Needed: the front half of a cover for the turret of a sample tray's robot arm, which meets a rear half under the arm's centre line and slides off sideways. From the turret's axis and the underside of its 4 mm platform (x −48 to 49 mm, 36 wide), the 36 mm wide arm slides along x with its underside 8 mm up, and at full reach it uncovers all behind x −28.5, where the platform has 3.4 mm holes at x −43.5 and −34, 13 mm in front of the centre line. Below the platform hang a 24 mm hub on the axis, a 28 mm square motor at x 33.5, 3.5 mm frontward, and a 14 × 7 mm post at x −40; a fixed lip ends 10.5 mm down, vials stand from radius 70 mm, a hand may push with 40 N, and production is 3,000 a year.

The half must hold firmly to the platform yet come off sideways, under an arm that hides most of it. It is moulded in PC-ABS with 2.2 mm walls.

Its floor slides in beneath the platform, with openings for the hub, motor and post. Two bosses under the platform's holes take screws from above, which are reached with the arm fully out. The other end is always under the arm, so a lug 8 mm wide lies on top of the platform there instead of a screw. A push on the cover passes to the platform through lug and screws. A window in the floor below the lug lets the mould's core form it.

The channel's side stands 0.9 mm clear of the arm. It rises about 6 mm past the arm's underside, and the end walls stop 1 mm below the arm, so little of the gap is open. The 57.5 mm radius clears the vials by 12.5 mm, and the lower edge clears the lip by 2.5 mm. To come off, the half must slide 18 mm before its floor is out from under the platform, so the nearest vials before it, which stand higher than its lower edge, are lifted out first.

The model, in CadQuery:

```python
"""Turret cover. Each half slides off sideways, and frees a shell of the arm.

The turret's axis is z, the platform's underside lies at z = 94, and the front is toward -y.
"""

import math
import cadquery as cq

STOP_POST = (-47, -33, -3.5, 3.5)
COVER_R, COVER_Z, COVER_SLOPE, CHANNEL, SHELL_WALL = 57.5, 86, [(19, 108), (58, 98.5)], 18.7, 2.2
PLATFORM_Z = (94, 98)
NAME_STRIP = (-27, -20.3)
COVER_SCREWS, COVER_LUG = [(x, y) for y in (-13, 13) for x in (-43.5, -34)], (30, 38, 15.5)  # the arm's tail uncovers these screws at full reach
REACH_LEAD_HOLE = (14, 10.3)
ARM_Z = 102
SEAM = 0.15
PINION = (33.5, -3.5)


def lean(height, draft):
    return abs(height) * math.tan(math.radians(draft))


def slab(points):
    """An outline in y, z, extruded along x past both sides of the cover."""
    return cq.Workplane("YZ").polyline(points).close().extrude(70, both=True)


def boss(d, z0, z1, draft=1):
    return (
        cq.Workplane("XZ")
        .polyline([(0, z0), (d / 2, z0), (d / 2 - lean(z1 - z0, draft), z1), (0, z1)])
        .close()
        .revolve(360, (0, 0, 0), (0, 1, 0))
    )


def rod(d, z0, z1):
    return boss(d, z0, z1, 0)


def cover_dome(inset):
    (y0, z0), (y1, z1) = COVER_SLOPE
    dome = boss(2 * (COVER_R - inset), COVER_Z, z0 + 2, 3).intersect(
        slab([(-y1, 0), (y1, 0), (y1, z1 - inset), (y0, z0 - inset), (-y0, z0 - inset), (-y1, z1 - inset)])
    )
    if not inset:
        dome = dome.edges().filter(lambda e: e.geomType() != "LINE" and e.Center().z > z1 - 3).fillet(1.2)
    return dome


def channel(grow, z0):
    """The trough that the arm slides in, from z0 up."""
    y0 = CHANNEL + grow
    y1 = y0 + lean(112 - z0, 1.5)
    return slab([(-y0, z0), (y0, z0), (y1, 112), (-y1, 112)])


def cover_half(way):
    """The cover's front (1) or rear (-1) side of the seam under the arm"""
    top_seam = SEAM + lean(112 - COVER_Z, 2.5)
    return slab([(-way * SEAM, COVER_Z), (-way * 90, COVER_Z), (-way * 90, 112), (-way * top_seam, 112)])


def cover_hollow(way):
    """The room inside a half, and the window under its lug"""
    x0, x1, _ = COVER_LUG
    y0, y1 = 8, CHANNEL + 0.15
    z0, z1 = PLATFORM_Z[0] - SHELL_WALL - 1, PLATFORM_Z[1] + 0.1
    spread = 2 * lean(z1 - z0, 2.5)
    window = (
        cq.Workplane("XY", origin=((x0 + x1) / 2, -way * (y0 + y1) / 2, z0))
        .rect(x1 - x0 + spread, y1 - y0 + spread)
        .extrude(z1 - z0, taper=2.5)
    )
    return (
        cover_dome(SHELL_WALL)
        .cut(channel(SHELL_WALL, PLATFORM_Z[0] - SHELL_WALL))
        .union(window)
        .intersect(cover_half(way))
    )


def cover_screws(way):
    return [(x, y) for x, y in COVER_SCREWS if y * way < 0]


def cover_pilot():
    return boss(2.4, PLATFORM_Z[0], COVER_Z + 1.5, 0.6)


way = 1

(floor, top), (x0, x1, y) = PLATFORM_Z, COVER_LUG
cover = cover_dome(0).intersect(cover_half(way))
cover = cover.cut(
    channel(0, floor).intersect(boss(2 * (COVER_R - 3), floor, 112, -1.5).union(rod(140, ARM_Z - 1, 112)))
)

# lies on the platform
lug = (
    cq.Workplane("XY", origin=((x0 + x1) / 2, -way * (y + CHANNEL + 1) / 2, top + 0.1))
    .rect(x1 - x0, CHANNEL + 1 - y)
    .extrude(1.6, taper=1)
)
cover = cover.union(lug).cut(cover_hollow(way))

# for the hub, the motor, the post, and the motor's lead, which passes through the rear half only
openings = (
    cq.Workplane("XY", origin=(0, 0, floor))
    .circle(13.3)
    .extrude(-SHELL_WALL)
    .moveTo(*PINION)
    .rect(30, 29.2)
    .extrude(-SHELL_WALL)
    .moveTo(sum(STOP_POST[:2]) / 2, 0)
    .rect(17, 10)
    .extrude(-SHELL_WALL)
    .moveTo(REACH_LEAD_HOLE[0], 0)
    .rect(14, 32)
    .extrude(-SHELL_WALL)
)
cover = cover.cut(openings)

for sx, sy in cover_screws(way):
    cover = cover.union(boss(6, floor - SHELL_WALL, COVER_Z + 1.5).translate((sx, sy, 0)))
    cover = cover.cut(cover_pilot().translate((sx, sy, 0)))

if way > 0:  # recess for the name strip
    strip = slab([(NAME_STRIP[0], ARM_Z), (NAME_STRIP[1], ARM_Z), (NAME_STRIP[1], 112), (NAME_STRIP[0], 112)])
    cover = cover.cut(
        rod(2 * COVER_R - 8, ARM_Z, 112).intersect(strip).cut(cover_dome(0).translate((0, 0, -0.3)))
    )

result = cover
```
